- Closes a gear case where a large gear stands out past its left side, and keeps fingers and dust out.
- Datum: the middle of the case plate's outer face; x right, z up, in mm.
- The gear's axis is at x −276, z 0. Its tip diameter is 564, and it turns at 20 rpm in grease.
- The case plate's edge is at x −475. A rib on its face ends at x −454.
- The hopper's wall is parallel to the plate, 102 behind the datum. The gear starts 18 ahead of it. The wall's left edge runs straight from x −572 at z 0 to x −484 at z −290.
- Behind the plate, a bar closes the case at the top and another at the foot. Both end at x −470.
- A step's tread stands in front of the case, up to z −253. At x −455 it starts 110 ahead of the datum.
- M6 threads in the plate at x −465, z 295, 20 and −255.
- It must come off with the case in place.
- Needed: 12 a year.

The gear reaches x −558, 83 mm past the plate's edge, so the case needs a shallow box on its side. Grease does not have to be held like oil, so a folded sheet without a gasket is enough. I use 2 mm galvanised sheet, laser-cut, with three flanges.

The face laps 20 mm over the plate, from x −455, just clear of the rib. Three 7 mm holes take the screws. The flanges run back 100 mm and stop 2 mm short of the hopper's wall, so the cover seats on the plate and not on the wall.

The outer flange's inside is at x −568, which leaves 10 mm round the gear. Below, the second flange slopes in at 21° and keeps the same 10 mm. It meets the plate's edge at the foot, so no fourth flange is needed there. The third closes the top at z 312. With the screws out, the cover comes 100 mm forward, 8 mm short of the step, and then off to the left.

The flanges alone would not keep fingers out. From z −14 to −214 the wall's edge lies inside them, and a slot up to 12 mm wide would stay open from behind, 18 mm from the turning teeth. A triangle of the same sheet, welded in flush with the flanges' rear edges, fills it to within 2 mm of the wall's edge. With the 2 mm gap in front of the wall, that leaves an opening of 3 mm, too narrow for a finger. The triangle lies 14 mm behind the gear, and passes the teeth with 3 mm to spare when the cover comes forward. The weld burns the zinc off, so it gets zinc paint.

Dust would still get in: through the gap of 2 to 3 mm along 700 mm of wall, 7 to 8 mm at the ends of the case's bars, and 5 to 6 mm at the two corners between the flanges. I have asked the designer of the bars to run both out to x −475, which leaves 2 to 3 mm there. The cable that passes the foot bar's end then has to lie 3 mm further out. With the cover screwed on, these gaps and the corners are filled with sealant. Before the cover comes off, the sealant is cut along the wall and the bars.

The part in build123d (millimetres):

```python
"""Left gear cover. Drawn with y up and z forward, away from the hopper: the brief's z is y here."""

from functools import cache
from math import cos, radians, sin, tan
from build123d import *

GEAR_MODULE = 6
GEAR_TEETH = 92
AUGER_X = GEAR_MODULE * GEAR_TEETH / 2
CASE_HALF = 475
CASE_DEPTH = 90
CASE_T = 12
CASE_ROW = 310
CASE_FACE = CASE_DEPTH + CASE_T
SIDE_COVER_T, SIDE_COVER_X, SIDE_COVER_OUT, SIDE_COVER_LEAN, SIDE_COVER_TOP = 2, 455, 570, 21, 312
SIDE_COVER_SCREWS = [(465, 295), (465, 20), (465, -255)]
SIDE_COVER_FILLER = [(569, -18), (569, -55), (513, -201)]  # its long side runs 2 outside the hopper wall's edge
Z = Vector(0, 0, 1)


def sind(angle):
    return sin(radians(angle))


def cosd(angle):
    return cos(radians(angle))


def tand(angle):
    return tan(radians(angle))


def outline(corners):
    """A face through corners (x, y) or (x, y, radius)."""
    if sum(a[0] * b[1] - a[1] * b[0] for a, b in zip(corners, [*corners[1:], corners[0]])) < 0:
        corners = corners[::-1]
    with BuildSketch() as sketch:
        Polygon(*[c[:2] for c in corners], align=None)
        for radius in sorted({c[2] for c in corners if len(c) > 2 and c[2]}):
            fillet([sketch.vertices().sort_by_distance((*c[:2], 0))[0] for c in corners if c[2:] == (radius,)], radius)
    return sketch.sketch


def band(line, thickness, radius):
    """The section of a bent sheet whose metal lies to the right of the line."""
    ways = [(Vector(b) - Vector(a)).normalized() for a, b in zip(line, line[1:])]
    near, far = [], []
    for point, a, b in zip(line, [ways[0], *ways], [*ways, ways[-1]]):
        other = Vector(point) + Vector(a.Y + b.Y, -a.X - b.X) * (thickness / (1 + a.dot(b)))
        turn = a.cross(b).Z
        radii = (0, 0) if abs(turn) < 1e-6 else (radius, radius + thickness) if turn > 0 else (radius + thickness, radius)
        near.append((*point, radii[0]))
        far.append((other.X, other.Y, radii[1]))
    return outline(near + far[::-1])


def flange_plane(a, b):
    """Across the sheet's edge from a to b: x outward (to the edge's right), y along z, its normal back toward a."""
    way = (Vector(b) - Vector(a)).normalized()
    return Plane((*b, 0), x_dir=way.cross(Z), z_dir=-way)


@cache
def make_right_gear_cover():
    """Closes the case round the gear that stands out at its side; origin in the middle of the case plate's outer face."""
    t, bend = SIDE_COVER_T, 2 * SIDE_COVER_T
    out, top, foot = SIDE_COVER_OUT - bend, SIDE_COVER_TOP - bend, -CASE_ROW + 20
    knee = -(SIDE_COVER_OUT - AUGER_X) * tand(SIDE_COVER_LEAN / 2)
    toe = (out - (knee - foot) * tand(SIDE_COVER_LEAN), foot)
    edges = [(toe, (out - 2 * sind(SIDE_COVER_LEAN), knee - 2 * cosd(SIDE_COVER_LEAN))), ((out, knee + 2), (out, top - 2)), ((out - 2, top), (CASE_HALF + 2, top))]
    with BuildPart() as cover:
        extrude(outline([(SIDE_COVER_X, foot), toe, (out, knee), (out, top), (SIDE_COVER_X, top)]), t)
        for a, b in edges:
            extrude(flange_plane(a, b) * band([(t, 2 - CASE_FACE), (t, 0), (-1, 0)], t, t), (Vector(b) - Vector(a)).length)
        extrude(Pos(0, 0, 2 - CASE_FACE) * outline(SIDE_COVER_FILLER), t)  # welded in: keeps fingers out from behind
        with Locations(SIDE_COVER_SCREWS):
            Hole(3.5)
    return cover.part


with BuildPart() as cover:
    mirror(make_right_gear_cover(), Plane.YZ)

result = cover.part
```
